Grease from a robot joint's gear must be kept out of its motor, and the same piece has to hold the motor shaft's front bearing. Take the housing's front face as z = 0, rear positive: the housing has a 69 mm bore, 1.8 deep, and the gear's fixed brim in front of it has a 65 mm bore from −1.6 to 0 that must be centred on the housing. A groove in the brim's rear face, 66.4 to 69.1 in diameter and 0.68 deep, holds a 67 × 1 O-ring that has to seal against this piece. The bearing, 30 × 37 × 4, lies at −13.8 to −9.8 with 0.7 behind it for a wave washer, and a 28 × 35 × 4 lip seal at −8 to −4. The gear's flexing sleeve, bored 41.9, surrounds both, its thin end wall reaches back to −2.1 and an inner step of the brim to −1.6; a gear cam turns up to −15, and motor windings between diameters 47 and 61 reach forward to 0.5. The shaft turns at 3,030 rpm, and 1,500 joints a year each need one.

Bearing, seal, brim and housing must share an axis, so all four seats are turned in one chucking from 6061-T6. The result is a thin disc with a long nose.

- The nose is 40.4 outside, which leaves 0.75 to the flexing sleeve and a 1.7 wall round the bearing.
- The bearing's seat is 37.01, so its outer ring can slide under the wave washer. The step down to the seal's 35 mm seat backs that washer.
- The disc's web is 1.3 thick and starts at −1.5, 0.6 behind the gear's end wall and 0.1 behind the brim's step.
- A 62.6 mm recess behind the web keeps 0.7 to the windings.
- A 64.98 pilot centres the brim with 0.02 of play. The rim, 69.09, presses into the housing.
- The rim starts at z 0.1, so the housing clamps the brim and the plate does not. Its flat front leaves the O-ring 0.78, which squeezes it by 22%.

CAD program (CadQuery, mm):

```python
"""Seal plate. Heights are measured from the joint's output face, so the housing's front face is at 28.5; rear is up."""

import cadquery as cq

housing_bottom = 28.5
pilot_play = 0.02
bearing_grip = 0.01
plate_grip = 0.09
brim_bore = 65
front_bearing, front_bearing_z = (30, 37, 4), 14.7  # 6706
shaft_seal, shaft_seal_z = (28, 35, 4), 20.5
front_bearing_top = front_bearing_z + front_bearing[2]
shaft_seal_top = shaft_seal_z + shaft_seal[2]
plate_d, plate_bottom, plate_web_top, plate_top = 69, 27, 28.3, 30.3
plate_bore, plate_recess_d, nose_d, nose_bottom = 29.5, 62.6, 40.4, 14.5
washer_room = 0.7
washer_seat = front_bearing_top + washer_room
plate_land = housing_bottom + 0.1  # the housing, not the plate, clamps the brim


def corners(profile):
    """The (radius, z) corners of a profile that is given as (diameter, z) or (diameter, z, chamfer)."""
    points = [cq.Vector(p[0] / 2, p[1]) for p in profile]
    out = []
    for k, (point, given) in enumerate(zip(points, profile)):
        sides = (points[k - 1], points[(k + 1) % len(points)])
        out += [point + (side - point).normalized() * given[2] for side in sides] if len(given) > 2 else [point]
    return [(p.x, p.y) for p in out]


front_seat_d = front_bearing[1] + bearing_grip  # the outer ring slides under its wave washer
seal_plate_profile = [
    (front_seat_d, nose_bottom, 0.3), (nose_d, nose_bottom, 0.3), (nose_d, plate_bottom), (brim_bore - pilot_play, plate_bottom, 0.3),
    (brim_bore - pilot_play, plate_land), (plate_d + plate_grip, plate_land), (plate_d + plate_grip, plate_top, 0.25),
    (plate_recess_d, plate_top, 0.2), (plate_recess_d, plate_web_top), (plate_bore, plate_web_top, 0.2), (plate_bore, shaft_seal_top),
    (shaft_seal[1], shaft_seal_top), (shaft_seal[1], washer_seat, 0.3), (front_seat_d, washer_seat)]

plate = cq.Workplane("XZ").polyline(corners(seal_plate_profile)).close().revolve(360, (0, 0), (0, 1))

result = plate
```
